Each fork of a pallet truck has a sensor in its tip, and the sensor's 3 mm lead must run back to the heel without being caught by the lift rods that move under the fork.

What is given: the fork is a steel channel, open below, with an inner corner radius of 14 mm. It runs from the heel wall at 0 to 765 mm. From 560 mm on, a welded cheek stands against its side wall and leaves 17 mm of height under the roof. The lead arrives with its M8 plug fitted, about 10 mm across, and must be replaceable. Fork and guide are welded and painted as one. 600 a year.

A replaceable lead with its plug on needs a closed, smooth way through, so clips won't do. I use a straight steel tube, laid in the channel's inner corner, where the rods can't reach.

Two sizes bracket the diameter. The 10 mm plug wants a bore of 11 mm. Above, the cheek sets the limit: a 14 mm tube nestled in the 14 mm corner reaches 16 mm below the roof and clears the cheek by 1 mm, while a 16 mm tube would reach 17.8 mm and foul it. So it is 14 mm outside with a 1.5 mm wall, thick enough to weld.

The tube is 750 mm long and lies from 10 to 760 mm, inside the channel at both ends. Mild steel S235 welds to the fork and takes the same paint. Precision tube is sawn to length. Plain sawn ends would leave the bore's edge sharp where the lead is pulled in and bends away, and would cut it. So both ends of the bore get a 0.5 mm chamfer, free of burrs; 1 mm of the wall's thickness stays square.

CAD program (CadQuery, mm):

```python
"""Conduit, drawn upright: z runs along the fork, and z = 0 is the tube's heel end, 10 mm from the heel wall."""

import cadquery as cq

CONDUIT_D, CONDUIT_WALL, CONDUIT_Y = 14, 1.5, (10, 760)  # in each fork's inner corner; it passes an M8 plug
bore = CONDUIT_D - 2 * CONDUIT_WALL
outside = CONDUIT_D
height = CONDUIT_Y[1] - CONDUIT_Y[0]
BORE_CHAMFER = 0.5  # at both ends, free of burrs, so that the lead isn't cut

result = (
    cq.Workplane("XY")
    .circle(outside / 2)
    .circle(bore / 2)
    .extrude(height)
    .edges(cq.selectors.RadiusNthSelector(0))
    .chamfer(BORE_CHAMFER)
)
```
